- Job: guide the cross bar that carries a microscope's slide sideways.
- Datum: x right and y back from the optical axis, z up from the stage's top.
- Bar: x = -34 to 114.5, moving 37 left and 38 right. Its upward 60° tongue is 6.6 wide at z = 5.2 and 3.3 high, centred on y = 52. A slot in its top, floor at z = 6.3, ends the travel on a 3 mm pin at x = 68.
- A 2 mm gib lies at the tongue's front, with screw dimples at x = -4, 28, 58 and 90.
- The bar carries the slide finger's pivot: a plate at x = -73.6 to -45.5, y = 26.4 to 45.6, top at z = 4.4, and on it a cap 19.5 across, centred on x = -64, y = 36, top at z = 11.2.
- Support: only a block at x = 82 to 101, y = 59.7 to 67, top at z = 9. M3 threads enter its back at x = 86 and 97, z = 4.8.
- Pinion to clear: 9 across, axis x = 74, y = 62, top at z = 5.1. It can drive the bar against its stop with 75 N.
- Everything moves 25 forward, toward a 22.5 mm objective on the axis, and 15 back, toward an arm at y = 90.
- Wiped with ethanol. 4,000 a year.

This is a long guide held at one end, with the same section throughout. An extrusion in 6063-T6 gives that section; it is sawn to 116 mm, its dovetail is milled, and it is anodised.

At either end of the travel at least 92 mm of the bar stays guided. The guide reaches 97 mm to the left of its block. A 3 mm roof and a 2.5 mm skirt down the back form an angle along the whole length, which stiffens this overhang. The roof rests on the block and the skirt is screwed to its back, so both faces locate it.

The pinion turns in the channel between groove and skirt. The groove's rear lip ends at z = 5.5, 0.4 mm above the teeth.

The groove has 2.15 mm of room for the gib, set by four M2 screws from the front, where a key reaches them. Over the groove the roof is 3.5 mm thick and holds the M3 stop screw.

The front face lies at y = 42.5, so it passes the objective with 6 mm to spare. The front lip ends at z = 4.9, 0.5 mm above the finger's pivot plate, which passes under it at the right end of the travel; the cap stays 3 mm clear of the guide's left end.

CAD program (build123d, mm):

```python
"""X guide."""

import math
from build123d import *

BAR_Y = 52
BAR_Z = 5.2
BRIDGE_X = (-15, 101)
BRIDGE_TOP = 12
STOP_X = 68
X_WAY = (6.6, 3.3)
PLAY = 0.04
LAND = 0.6
GIB, GIB_ROOM, GIB_EDGE, DIMPLE = 2, 2.15, 0.4, 0.65  # the bar runs on a greased brass gib, set without play and locked
XY, YZ, XZ = Plane.XY, Plane.YZ, Plane.XZ
DOWN = (0, 0, -1)
LEFT = (-1, 0, 0)
FRONT = (0, -1, 0)
CUT = Mode.SUBTRACT
PITCH = {1.6: 0.35, 2: 0.4, 2.5: 0.45, 3: 0.5, 4: 0.7}


def tan(angle):
    return math.tan(math.radians(angle))


def facing(at, way, x=None):
    return Location(Plane(origin=at, z_dir=way, x_dir=x))


def spot(frame, *at):
    return tuple((frame * Pos(*at)).position)


def way(frame, *along):
    return tuple(Vector(spot(frame, *along)) - frame.position)


def outline(points):
    """A polygon; a third number rounds that corner."""
    turn = sum(a[0] * b[1] - b[0] * a[1] for a, b in zip(points, [*points[1:], points[0]]))
    with BuildSketch() as sketch:
        Polygon(*[p[:2] for p in (points if turn > 0 else points[::-1])], align=None)
        for x, y, r in [p for p in points if len(p) > 2 and p[2]]:
            fillet(sketch.vertices().sort_by_distance((x, y, 0))[0], r)
    return sketch.face()


def both(half):
    """The right half of an outline, and its mirror image."""
    return half + [(-p[0], *p[1:]) for p in half[::-1]]


def slab(shape, start, end, plane=XY, draft=0, mode=Mode.ADD):
    """Extrudes an outline between two heights over a plane; draft narrows it toward the end."""
    face = plane.offset(start) * (outline(shape) if isinstance(shape, list) else shape)
    return extrude(face if end > start else -face, abs(end - start), taper=draft, mode=mode)


def groove(guide, stock=0.0, gibbed=True):
    """The female dovetail for a tongue, given as its width at the shoulder and its height, with room for a gib on its first flank or else with play; its face stands 0.3 off the shoulder."""
    play, room = (0, GIB_ROOM) if gibbed else (PLAY, 0)
    neck, depth = guide[0] / 2 + play / math.sin(math.radians(60)), guide[1] + play - stock
    land = neck + (0.3 + LAND) / tan(60)
    return [(a + room * (a > 0), b) for a, b in both([(land, 0.3), (land, 0.3 + LAND + stock * tan(60)), (neck - stock + depth / tan(60), depth)])]


def gib_section(guide):
    low, high = GIB_EDGE, guide[1] - 0.1
    return [(guide[0] / 2 + up / tan(60) + off, up) for off, up in ((0, low), (GIB, low), (GIB, high), (0, high))]


def dimples(guide, stations):
    """Drill points in a gib's back, in which the tips of its M2 set screws centre."""
    across, up = [(low + high) / 2 for low, high in zip(*gib_section(guide)[1:3])]
    return [hole((across + DIMPLE, up, along), LEFT, 2.1, 2 * DIMPLE) for along in stations]


def gib_holes(frame, guide, stations, face):
    """Tapped holes to the dimples, from a face of the guide."""
    return [tapped(spot(frame, face, *h["at"][1:]), way(frame, *LEFT), 2, face - h["at"][0] + DIMPLE) for h in dimples(guide, stations)]


def hole(at, along, d, depth, **more):
    return {"at": tuple(at), "along": tuple(along), "d": d, "depth": depth, **more}


def tapped(at, along, size, length, **more):
    """A hole for a screw that goes in by length."""
    pitch = more.get("pitch") or PITCH[size]
    return hole(at, along, round(size - pitch, 2), round(length + 4 * pitch + 0.1, 2), tap=size, tap_depth=round(length + 2 * pitch, 2), **more)


def drill(holes):
    tools = []
    for h in holes:
        r, depth, thread, sink = h.get("ream", h["d"]) / 2, h["depth"], h.get("tap", 0) / 2, h.get("countersink", 0) / 2
        mouth = [(sink, 0.5), (sink, 0), (thread or r, (thread or r) - sink)] if sink else [(thread or r, 0.5)]
        threaded = [(thread, -h["tap_depth"]), (r, -h["tap_depth"])] if thread else []
        profile = [(0, 0.5), *mouth, *threaded, (r, -depth), (0, -depth - r / tan(h.get("angle", 118) / 2))]
        tools.append(Solid.revolve(XZ * outline(profile), 360, Axis.Z).moved(facing(h["at"], -Vector(h["along"]))))
    add(tools, mode=CUT)


SKIRT_Y = 67
BRIDGE_SCREWS = [tapped((x, SKIRT_Y, 4.8), FRONT, 3, 7.3) for x in (86, 97)]
X_STOP = tapped((STOP_X, BAR_Y, BRIDGE_TOP), DOWN, 3, 3.5)
BRIDGE_FRONT, X_GIB = 42.5, (facing((0, BAR_Y, BAR_Z), LEFT, FRONT), X_WAY, (-90, -58, -28, 4))
BRIDGE_HOLES = [X_STOP, *gib_holes(*X_GIB, BAR_Y - BRIDGE_FRONT),
                *[hole((h["at"][0], SKIRT_Y + 2.5, h["at"][2]), FRONT, 3.4, 3.7) for h in BRIDGE_SCREWS], *[hole((x, 64.5, BRIDGE_TOP), DOWN, 2, 4) for x in (0, 42)]]


def bridge_section(stock=0.0):
    low, flanks = BAR_Z + 0.3, [(BAR_Y - a, BAR_Z + b) for a, b in groove(X_WAY, stock)[::-1]]
    return [(BRIDGE_FRONT, BRIDGE_TOP, 0.5), (SKIRT_Y + 2.5, BRIDGE_TOP, 0.5), (SKIRT_Y + 2.5, 1), (SKIRT_Y, 1), (SKIRT_Y, 9), (59.4, 9), (59.4, low), *flanks[:-1], (flanks[-1][0], low - 0.6), (BRIDGE_FRONT, low - 0.6)]


with BuildPart() as p:
    slab(bridge_section(), *BRIDGE_X, YZ)
    drill(BRIDGE_HOLES)

result = p.part
```
